We need a coupling between a gearmotor's plastic shaft and a robot wheel, 12,000 a year. This joint tends to work loose, so give it as much grip as there is.

Datum: the shaft's end, positive toward the wheel. The shaft is 5.4 mm in diameter with two flats 3.7 mm apart, from -8.2 to 0; behind them it is fully round. Along the flats it narrows by 0.6° a side, flats and round alike, to 3.53 and 5.23 mm at its end. The hub has a hexagon socket, 8.1 mm across flats, from -0.5 to 12.9, narrowing by 0.6° a side. A 1.7 mm tapping screw comes through the socket's floor and ends 5.5 mm deep in the shaft. It has to pull hub, coupling and shaft together.

The stalled motor gives 0.17 N m. At worst the wheel, whose mid-plane is at 14.5, also carries 7.4 N upward, and 4.25 N sideways at its 40 mm radius.

Grip comes from length, so the socket covers 8 of the 8.2 mm of flats. At stall they press with about 170 x 6 / (8 x 3.9²) = 8 MPa, which nylon bears. I mould it in PA6, which is tough enough for a snug fit on the shaft, with 0.05 mm of play a side.

Inside the hexagon only 1.25 mm of wall would surround the shaft. So most of the socket, 7.3 mm, lies in a 10 mm collar outside the hub. The mould parts at the shoulder between collar and hexagon.

The screw must clamp end to end. The shaft's end meets the socket's floor, and the hexagon's tip meets the hub's floor. 0.2 mm stays free at the shaft's round part and at the shoulder, so neither stops the pull.

At the shaft's end the wheel bends the hexagon with 7.4 x 14.5 + 4.25 x 40 = 277 N mm, about 6 MPa. A 2 mm bore passes the screw.

CAD program (FreeCAD, mm):

```python
"""Axle adapter: a socket for the gearmotor's shaft, and a hexagon for the hub. z = 0 is the wheel's mid-plane, so the shaft's end, the brief's datum, is at z = -14.5; +z points from the motor toward the wheel. The wheel screw clamps it end to end between hub and shaft."""

import math
import FreeCAD as App
import Part
from FreeCAD import Vector

DRAFT = 1
FINE_DRAFT = 0.6
TRACK = 128
BRACKET_Y = 40.5
CASE_HALF_W = 9.4
SHAFT_D = 5.4
SHAFT_FLATS = 3.7
SHAFT_END = 18.4
SHAFT_FLATS_FROM = 10.2
MOTOR_Y = BRACKET_Y - CASE_HALF_W
HUB_WALL = 1.6
INNER_FLOOR = 15
DRIVE_AF = 8
WHEEL_SCREW_CLEAR = 2
ADAPTER_D, ADAPTER_PLAY, ADAPTER_GAP, GATE_RELIEF = 10, 0.05, 0.2, 0.7
WHEEL_OFFSET = TRACK / 2 - MOTOR_Y


def tan(degrees):
    return math.tan(math.radians(degrees))


def cone(diameter, z, height, angle):
    """A pin or hole of that diameter at z, which widens by the angle over its height."""
    wide = diameter / 2 + abs(height) * tan(angle)
    return Part.makeCone(diameter / 2, wide, abs(height), Vector(0, 0, z), Vector(0, 0, height))


def hexagon(across_flats, z):
    radius = across_flats / 2 / math.cos(math.radians(30))
    corners = [math.radians(60 * i) for i in range(7)]
    return Part.makePolygon([Vector(radius * math.cos(a), radius * math.sin(a), z) for a in corners])


def double_d(diameter, flats, z, height, angle):
    """A round with two flats, of those sizes at z, which narrows by the angle over its height."""
    low, high = flats / 2, flats / 2 - height * tan(angle)
    profile = Part.makePolygon([
        Vector(-diameter, -low, z),
        Vector(-diameter, low, z),
        Vector(-diameter, high, z + height),
        Vector(-diameter, -high, z + height),
        Vector(-diameter, -low, z),
    ])
    slab = Part.Face(profile).extrude(Vector(2 * diameter, 0, 0))
    return cone(diameter, z, height, -angle).common(slab)


mouth, shaft_end = SHAFT_FLATS_FROM + ADAPTER_GAP - WHEEL_OFFSET, SHAFT_END - WHEEL_OFFSET
shoulder, tip = -INNER_FLOOR - ADAPTER_GAP, -HUB_WALL

adapter = cone(ADAPTER_D, shoulder, mouth - shoulder, -DRAFT)
tip_af = DRIVE_AF - 2 * (tip - shoulder) * tan(FINE_DRAFT)
drive = Part.makeLoft([hexagon(DRIVE_AF, shoulder), hexagon(tip_af, tip)], True, True)
drive = drive.makeChamfer(0.5, [e for e in drive.Edges if e.CenterOfMass.z > tip - 0.01])
adapter = adapter.fuse(drive).removeSplitter()
adapter = adapter.cut(double_d(SHAFT_D + 2 * ADAPTER_PLAY, SHAFT_FLATS + 2 * ADAPTER_PLAY, mouth, shaft_end - mouth, FINE_DRAFT))
adapter = adapter.cut(double_d(SHAFT_D + 0.8, SHAFT_FLATS + 0.8, mouth, 0.5, 45))
adapter = adapter.cut(cone(WHEEL_SCREW_CLEAR, shaft_end, tip - shaft_end, FINE_DRAFT))
adapter = adapter.cut(cone(WHEEL_SCREW_CLEAR, shaft_end + GATE_RELIEF, -GATE_RELIEF, 45))

result = adapter
Part.show(result)
```
